- Clamps the upper run of a toothed belt to a jaw that moves a robot's arm.
- Belt: HTD, 5 mm pitch, 15 mm wide; its back is 1.7 mm thick and its teeth stand 2.1 mm down from that.
- Datum: the jaw's flat underside, 36 × 29 mm, on which the belt's back lies. It has four M3 threads on a rectangle of 25 mm along the belt and 21.4 mm across.
- A fixed slide lies 9 mm below the datum; nothing may touch it as the arm passes.
- Pull along the belt: up to 75 N. It must not slip, as the arm would lose its position.
- To be fitted and removed with the belt in place.
- 40 a year.

Friction alone would creep, so the teeth carry the pull. Seven of them lie under a 36 mm jaw, and 75 N is then about 11 N a tooth.

The cap is milled from 6061 plate, 5.7 mm thick. A channel 15.6 mm wide and 1.7 mm deep takes the belt's back, so the cap seats metal to metal on the jaw at both sides and the screws can't crush the belt. Seven grooves take the teeth. They are 3.2 mm wide and 0.1 mm deeper than the teeth, and run out at both edges so that a small cutter passes straight through.

Four 3.4 mm holes lie outside the belt, lengthwise between the last two grooves at each end. With low button heads, cap and screws reach 7.35 mm down and pass the slide by 1.7 mm.

CAD program (build123d, mm):

```python
"""X jaw cap. Seats on the jaw at both sides of the belt; it has a groove for every tooth that lies under it."""

from typing import NamedTuple
from build123d import *

DOWN = (0, 0, -1)
SIDES = (-1, 1)


class Belt(NamedTuple):
    """A toothed belt, the pulley that drives it and the idler that turns it back; both have 20 teeth."""

    pitch: float
    teeth: int
    width: float
    back: float
    tooth: float
    clamped: int
    pulley_d: float
    flange_d: float
    hub_d: float
    shaft: float
    bearing: tuple
    screw: float
    washer: float = 0


X_BELT = Belt(5, 462, 15, 1.7, 2.1, 7, 30.7, 36, 26, 8, (8, 10.6, 16), 5)  # HTD 5M, bearings 688
Y_BELT = Belt(3, 420, 9, 1.2, 1.2, 9, 18.3, 23, 22, 8, (5, 6.9, 11), 3, 0.5)  # HTD 3M, bearings 685
JAW_CAP_T = 4
JAW_SCREW_GAP = 3.2
JAW_SIDE_PLAY = 0.3
JAW_TOOTH_PLAY = 0.1
X_JAW_L, Y_JAW_L = (belt.clamped * belt.pitch + 1 for belt in (X_BELT, Y_BELT))


def facing(way, point, across=None):
    """A place at point whose z axis looks that way."""
    return Plane(point, x_dir=across, z_dir=way).location


def square(pitch_a, pitch_b=None):
    return [(a * pitch_a / 2, b * (pitch_b or pitch_a) / 2) for a in SIDES for b in SIDES]


CLEARANCE = {3: 3.4, 4: 4.5, 5: 5.5, 6: 6.6, 8: 9}  # ISO 273 medium


def jaw_seats(place, belt):
    """Between the last two grooves at each end."""
    return [place * facing(DOWN, (x, y, -belt.back - JAW_CAP_T)) for x, y in square((belt.clamped - 2) * belt.pitch, belt.width + 2 * JAW_SCREW_GAP)]


TOP = (Align.CENTER, Align.CENTER, Align.MAX)


def bore(d, depth, align=TOP):
    Cylinder(d / 2, depth, align=align, mode=Mode.SUBTRACT)


def groove_width(belt):
    return belt.pitch / 2 + 0.7


belt = X_BELT
length = X_JAW_L

with BuildPart() as part:
    Box(length, belt.width + 14, belt.back + JAW_CAP_T, align=TOP)
    Box(length, belt.width + 2 * JAW_SIDE_PLAY, belt.back, align=TOP, mode=Mode.SUBTRACT)
    with GridLocations(belt.pitch, 0, belt.clamped, 1):
        Box(groove_width(belt), belt.width + 14, belt.back + belt.tooth + JAW_TOOTH_PLAY, align=TOP, mode=Mode.SUBTRACT)
    with Locations(*jaw_seats(Location(), belt)):
        bore(CLEARANCE[3], belt.back + JAW_CAP_T)

result = part.part
```
